Every mesh panel of our machine fence needs an upright edge on each side, which bolts flat against a post. With the service door that is 26 edges a cell, 520 a year.

Take the datum at mid-height.

- Three rails, 30 mm square, butt against the inner face at −705, 0 and +705, and are welded there.
- The posts take M6 screws at −405 and +405. They are driven from inside the panel, past the rails.
- Wire mesh lies against one side of the frame, 15 from its middle plane.
- On the door, one edge closes against a switch whose 50 N magnet must hold it. The switch's flat nose, 18 mm wide, meets the narrow side of that edge, toward the mesh, from +435 to +525.

Someone may lean on a panel with 400 N. Panels come off for maintenance.

At 520 a year this should be a stock bar with as little work as possible: 30 × 5 mm flat, sawn to length, with two holes. S235 welds to the rails, and is magnetic.

The bar alone doesn't serve the door's switch: it covers only 5 of the nose's 18 mm, so the magnet can't be counted on for its 50 N. The door's designer is therefore asked for a steel plate 90 × 25 × 3 mm on the closing edge, welded on the narrow side toward the mesh from +435 to +525, centred so that it stands out 10 mm on each side of the bar, with its face masked from the powder. It covers the whole nose, whose middle lies 1.5 mm off the bar's, and stays 7 mm clear of the post and 6 mm clear of the mesh. The door then shuts 3 mm further out. On the 24 edges that are bolted to posts such a plate would hold the bar off its post, so it belongs to the door, and the bar stays plain.

The length is 1,440 mm, so the bar ends flush with the outer faces of the top and bottom rails. Its 30 mm width matches the rails, so its edge ends level with the plane in which the mesh lies.

The holes are 6.6 mm, at 405 mm above and below the middle. The nearest rail face is 285 mm away, so a key has free access.

A 400 N push at the middle of a panel divides among four screws at its two edges, about 100 N each. The worst lean is on the top rail, close to one edge. It loads that edge's upper screw with 400 × 1,110 / 810 = 548 N, which an M6 carries easily, and bends the bar over the 300 mm from rail to screw: 400 × 300 = 120,000 N mm on 742 mm³ at the hole gives 162 N/mm², under the 235 at which S235 yields. The 5 mm thickness gives the screw heads a firm seat and stands the heat of welding. The bar is powder coated with its panel.

The part in CadQuery (millimetres):

```python
"""Stile."""

import cadquery as cq

SIDES = (-1, 1)
CLEAR = {5: 5.5, 6: 6.6, 8: 9, 10: 11, 12: 13.5, 14: 15.5, 16: 17.5}
FENCE_RAIL, FENCE_RAILS_Z, STILE_T = 30, (150, 855, 1560), 5
STILE_SCREWS = [FENCE_RAILS_Z[1] + s * 405 for s in SIDES]
STILE_H = FENCE_RAILS_Z[2] - FENCE_RAILS_Z[0] + FENCE_RAIL

height = STILE_H
screws = [z - FENCE_RAILS_Z[1] for z in STILE_SCREWS]

result = (
    cq.Workplane("XY")
    .box(STILE_T, FENCE_RAIL, height)
    .faces(">X")
    .workplane(origin=(0, 0, 0))
    .pushPoints([(0, z) for z in screws])
    .hole(CLEAR[6])
)
```
